- Covers a rice cutter in a bread maker pan and kneads the dough over it.
- Datum: the flat top of the bearing housing, which fills the bottom 8.5 mm of the pan's well, z upward.
- Well: radius 39.7 mm; the pan's main floor begins at z = 16.5 mm. The nearest wall is at radius 52 mm.
- Guard below, which drives this part: rim 62 mm across, top at z = 9.5 mm; three flanges, 66.2 mm across, from z = 7 to 9.5 mm, with 32° gaps between them. The parts lock by a 30° twist. Its vanes pass below z = 4.5 mm.
- Cutter inside: radius 24 mm, top face at z = 14 mm. Its hub is 17.5 mm across up to z = 15.5 mm, about 14 mm up to z = 20.7 mm, 9.5 mm from z = 22.7 mm, and ends at z = 30.5 mm; it may lift 1 mm, no more.
- Milled batter must leave freely and not just spin.
- Load: 66 N of dough at radius 38 mm, z = 39 mm, which is 2.5 N·m.
- 180 °C; food contact; 50,000 a year.

I combine cover and paddle in one A380 die casting, with 2 mm walls and a non-stick coat all over. Every opening lies in the line of draw, so the die needs no slides and the part no machining.

- **Cover:** 71 mm across, about 4 mm clear of the well. Its ceiling at z = 31.5 mm gives the hub exactly its 1 mm.
- **Claws:** three, 20° wide and 2 mm thick, pass the guard's gaps and turn under its flanges.
- **Outlets:** six windows, their sills level with the cutter's top. Three of them reach further down, which lets the die form the claws.
- **Baffles:** three, 5 mm outside the cutter, break the swirl; they also rest on the guard's rim with 0.2 mm of play.
- **Paddle:** it reaches radius 46 mm, 3 mm above the main floor. It is 5 mm thick at the rim plane and thins upward for draft. The dough bends it with 66 N × 18 mm over a root about 25 × 4 mm: some 18 MPa.

The model, in FreeCAD:

```python
"""Dome. z = 0 at its rim, 5 mm above the brief's datum, z upward.

FLOOR_Z to CUTTER_Z are heights in the pan standing upside down, and serve only to work out DOME_H.
"""

import FreeCAD as App
import Part
from FreeCAD import Vector
from math import cos, radians, sin, tan

PAN_T = 1.8
WELL_H = 140.5
CAP_H = 8.5
LARGE_WASHER = (14.2, 20, 0.5)
END_PLAY = 0.3
BUSH_DROP = 1.8
HEAD_L = 17.5
GUARD_D = 62
GUARD_T = 2.5
GUARD_GAP = 4.5
CLAW_ANGLE = 20
CLAW_T, CLAW_PLAY, SEAT_PLAY = 2, 0.15, 0.2
DOME_D, DOME_WALL, DOME_SKIRT, DOME_EDGE, DOME_CROWN, DOME_BOSS_D, DOME_TOP_D = 71, 2, 10, (31, 14.5), 18.5, 23, 17
WINDOW_IN, WINDOW_SILL, WINDOW_ANGLE, WINDOW_AT, BAFFLE_T, BAFFLE_IN = 28, 9, 32, 30, 3, 29
PADDLE_REACH, PADDLE_LOW, PADDLE_H, PADDLE_TOP_W, PADDLE_R, PADDLE_T, PADDLE_DRAFT = 46, 14.5, 53, 18, 6, 5, 1.3
HUB_L = 17.5
CUTTER_UP, HUB_FLOAT = 1.4, 1  # clear of the guard, and of the dome, which keeps the hub from rising off the pin that drives it
EAR_H = 9.5
FLOOR_Z = EAR_H + WELL_H - PAN_T
BUSH_Z = FLOOR_Z - BUSH_DROP
HOLLOW_Z = BUSH_Z - LARGE_WASHER[2] - END_PLAY - HEAD_L
GUARD_Z = FLOOR_Z - CAP_H - GUARD_GAP
DOME_Z = GUARD_Z - GUARD_T + CLAW_T
CUTTER_Z = HOLLOW_Z - CUTTER_UP
DOME_H = DOME_Z - CUTTER_Z + HUB_L + HUB_FLOAT + DOME_WALL

ORIGIN = Vector(0, 0, 0)
AXIS = Vector(0, 0, 1)


def slope(angle):
    return tan(radians(angle))


def section(points, corners, radius):
    """A face through points in the XZ plane, with the selected corners rounded."""
    points = [Vector(x, 0, z) for x, z in points]
    ends = []  # where the outline enters and leaves each corner
    arcs = {}
    for i, point in enumerate(points):
        if i not in corners:
            ends.append((point, point))
            continue
        back = (points[i - 1] - point).normalize()
        ahead = (points[(i + 1) % len(points)] - point).normalize()
        half_angle = back.getAngle(ahead) / 2
        length = radius / tan(half_angle)
        start, end = point + back * length, point + ahead * length
        middle = point + (back + ahead).normalize() * (radius / sin(half_angle) - radius)
        ends.append((start, end))
        arcs[i] = Part.Arc(start, middle, end).toShape()
    edges = []
    for i in range(len(points)):
        if i in arcs:
            edges.append(arcs[i])
        edges.append(Part.LineSegment(ends[i][1], ends[(i + 1) % len(points)][0]).toShape())
    return Part.Face(Part.Wire(edges))


def sector(inner, outer, start, end, z=0):
    def at(radius, angle):
        return Vector(radius * cos(radians(angle)), radius * sin(radians(angle)), z)

    middle = (start + end) / 2
    return Part.Wire([
        Part.LineSegment(at(inner, start), at(outer, start)).toShape(),
        Part.Arc(at(outer, start), at(outer, middle), at(outer, end)).toShape(),
        Part.LineSegment(at(outer, end), at(inner, end)).toShape(),
        Part.Arc(at(inner, end), at(inner, middle), at(inner, start)).toShape(),
    ])


def flare(bottom, height, angle):
    """A solid rising from an outline, its walls leaning outwards."""
    top = bottom.makeOffset2D(height * slope(angle), join=2).Wires[0]
    return Part.makeLoft([bottom, top.translated(Vector(0, 0, height))], True)


def around(solid, count, start):
    """Copies of a solid, turned about the dome's axis."""
    return [solid.rotated(ORIGIN, AXIS, start + i * 360 / count) for i in range(count)]


def baffle_outline():
    r, z = BAFFLE_T / 2, CLAW_T + GUARD_T + SEAT_PLAY
    x1, x2 = BAFFLE_IN + r, DOME_D - BAFFLE_IN - r
    return Part.Wire([
        Part.LineSegment(Vector(x1, -r, z), Vector(x2, -r, z)).toShape(),
        Part.Arc(Vector(x2, -r, z), Vector(x2 + r, 0, z), Vector(x2, r, z)).toShape(),
        Part.LineSegment(Vector(x2, r, z), Vector(x1, r, z)).toShape(),
        Part.Arc(Vector(x1, r, z), Vector(x1 - r, 0, z), Vector(x1, -r, z)).toShape(),
    ])


def dome_room():
    """The milling chamber under the dome. The guard bears on three baffles."""
    rim, boss, top, (edge_r, edge_z) = DOME_D / 2 - DOME_WALL, DOME_BOSS_D / 2 - DOME_WALL, DOME_TOP_D / 2 - DOME_WALL, DOME_EDGE
    half = section(
        [(0, 0), (rim, 0), (rim - 0.5, DOME_SKIRT - 0.8), (edge_r - 1, edge_z - 1.9), (boss, DOME_CROWN - DOME_WALL), (top, DOME_H - DOME_WALL), (0, DOME_H - DOME_WALL)],
        (2, 3, 4, 5),
        1.5,
    )
    baffle = flare(baffle_outline(), DOME_CROWN, 3)
    claw = Part.Face(sector(GUARD_D / 2 + CLAW_PLAY, DOME_D / 2, -CLAW_ANGLE / 2, CLAW_ANGLE / 2)).extrude(Vector(0, 0, CLAW_T))
    room = half.revolve(ORIGIN, AXIS, 360).rotated(ORIGIN, AXIS, WINDOW_AT)  # puts the seam in a window
    return room.cut(around(baffle, 3, 2 * WINDOW_AT)).cut(around(claw, 3, WINDOW_AT))


def dome_outside():
    rim = DOME_D / 2
    side = section(
        [(5, 0), (rim + 0.3, 0), (rim + 1.1, PADDLE_LOW), (PADDLE_REACH, PADDLE_LOW), (PADDLE_REACH - 2, PADDLE_H), (PADDLE_REACH - PADDLE_TOP_W, PADDLE_H), (5, DOME_H - 3)],
        (4, 5),
        PADDLE_R,
    )
    tip = PADDLE_T / 2 - (PADDLE_H + 1) * slope(PADDLE_DRAFT)
    draft = Part.Face(Part.makePolygon([
        Vector(0, -PADDLE_T / 2, 0),
        Vector(0, PADDLE_T / 2, 0),
        Vector(0, tip, PADDLE_H + 1),
        Vector(0, -tip, PADDLE_H + 1),
        Vector(0, -PADDLE_T / 2, 0),
    ])).extrude(Vector(PADDLE_REACH + 1, 0, 0))
    paddle = side.translated(Vector(0, -PADDLE_T, 0)).extrude(Vector(0, 2 * PADDLE_T, 0)).common(draft)
    half = section(
        [(0, 0), (rim, 0), (rim - 0.3, DOME_SKIRT), DOME_EDGE, (DOME_BOSS_D / 2 - 0.3, DOME_CROWN), (DOME_TOP_D / 2 - 0.5, DOME_H), (0, DOME_H)],
        (2, 3, 4, 5),
        2,
    )
    return half.revolve(ORIGIN, AXIS, 360).fuse(paddle).rotated(ORIGIN, AXIS, 180)


def dome_windows():
    window = sector(WINDOW_IN, DOME_D / 2 + 1, -WINDOW_ANGLE / 2, WINDOW_ANGLE / 2, WINDOW_SILL)
    return around(flare(window, DOME_CROWN, 3), 6, WINDOW_AT)


def claw_shafts():
    """Every second window reaches down to a claw."""
    shaft = sector(WINDOW_IN + 1.5, DOME_D / 2 - DOME_WALL, -CLAW_ANGLE / 2 - 1, CLAW_ANGLE / 2 + 1, CLAW_T)
    return around(flare(shaft, DOME_CROWN, 2), 3, WINDOW_AT)


result = dome_outside().cut(dome_room()).cut(dome_windows()).cut(claw_shafts()).removeSplitter()
Part.show(result)
```
